Each time a cleaning robot touches furniture its bumper moves back by up to 4 mm, and this spring must push it forward again with 1 to 2 N at full travel, rising from nearly nothing. From the robot's centre and the floor, it mounts on a post whose top is 136.5 mm ahead and 45 mm high, with a 2.9 mm screw, and it pushes on two bumper ribs, each 1.4 mm wide, that stand 150 mm ahead and 39.3 mm to either side and reach down to 38 mm height; the ribs also slide 3 mm sideways. It works in an opening 95 mm wide and from 28 to 64 mm high, among dust and damp, and 120,000 are needed a year.

One strip can serve both ribs if it is held in the middle and its ends reach forward. I blank it from 0.3 mm stainless 301, which resists damp, and form it on a multi-slide.

The strip is 7 mm wide. Its arms lean 6° forward and just touch the ribs at rest. From the edge of the mounting tab to a rib is 35.3 mm, so each arm gives 3 × 190,000 × 0.0158 / 35.3³ = 0.2 N/mm. Two arms at 4 mm make 1.6 N. The stress is 0.82 N × 35.3 / 0.105 = 275 MPa, low for spring-hard 301.

The arms end 43.8 mm from the middle, so the ribs stay on them when the bumper shifts sideways. An 8 mm tab rises from the strip and bends back over the post at a 2 mm radius, with a 3.3 mm hole. The free corners are rounded to 1 mm.

The model, in build123d:

```python
"""Bumper leaf spring. Ahead is -y and up is +z.

The origin is the middle of the strip's lower rear edge, 146.5 mm ahead of the robot's centre and 35.5 mm above the floor.
"""

import math
from build123d import *

DRAFT = 1.0
BIG, SMALL = 2.9, 2.2  # thread-forming screws
CLEAR = {BIG: 3.3, SMALL: 2.6}
LEAF_Y, LEAF_Z, LEAF_W, LEAF_T = -146.5, 35.5, 7.0, 0.3
LEAF_FLAT, LEAF_ARM, LEAF_ANGLE, LEAF_BEND = 9.0, 35.0, 6.0, 2.0
LEAF_SEAT, LEAF_SCREW_Y, LEAF_TAB, LEAF_CORNER = 45.0, -136.5, 8.0, 1.0


def polar(r, angle, centre=(0, 0)):
    return centre[0] + r * math.cos(math.radians(angle)), centre[1] + r * math.sin(math.radians(angle))


def disc(r, at=(0, 0)):
    return Pos(*at) * Face(Wire.make_circle(r))


def drafted(sketch, start, end, draft=DRAFT, on=Plane.XY):
    """The sketch extruded from start to end above the plane, narrowing by the draft on the way."""
    body = Solid.extrude(Pos(0, 0, start) * sketch.face(), (0, 0, end - start))
    if draft:
        sides = [f for f in body.faces() if abs(f.normal_at().Z) < 0.01]
        body = body.draft(sides, Plane((0, 0, start), z_dir=(0, 0, end - start)), draft)
    return on.location * body


def pad(*args, **words):
    add(drafted(*args, **words))


def cut(*bodies):
    add(list(bodies), mode=Mode.SUBTRACT)


def bores(places, d, start, end, draft=0, on=Plane.XY):
    return [drafted(disc(d / 2, at), start, end, draft, on) for at in places]


def holes(*args, **words):
    cut(*bores(*args, **words))


def strip_section(line, thickness):
    """A strip of sheet left of a line through points (x, y) or (x, y, bend radius on that line)."""
    with BuildSketch() as sketch:
        with BuildLine() as path:
            Polyline(*[p[:2] for p in line])
            for p in line:
                if len(p) > 2:
                    fillet(path.vertices().sort_by_distance(p[:2])[0], p[2])
            offset(amount=thickness, side=Side.LEFT)
        make_face()
    return sketch.face()


x, y = polar(LEAF_ARM, -LEAF_ANGLE, (LEAF_FLAT, 0))
r, t, top = LEAF_BEND, LEAF_T, LEAF_SEAT - LEAF_Z
with BuildPart() as part:
    pad(strip_section([(x, y), (LEAF_FLAT, 0, r + t), (-LEAF_FLAT, 0, r + t), (-x, y)], t), 0, LEAF_W, 0)
    pad(strip_section([(0, LEAF_W - 1), (0, top, r), (LEAF_SCREW_Y - LEAF_Y + LEAF_TAB / 2, top)], t), -LEAF_TAB / 2, LEAF_TAB / 2, 0, Plane.YZ)
    short = [e for e in part.edges().filter_by(GeomType.LINE) if abs(e.length - t) < 0.01]
    fillet([e for e in short if abs(e.center().X) > x - 1 or e.center().Y > LEAF_SCREW_Y - LEAF_Y], LEAF_CORNER)
    holes([(0, LEAF_SCREW_Y - LEAF_Y)], CLEAR[BIG], top - 1, top + 1)

result = part.part
```
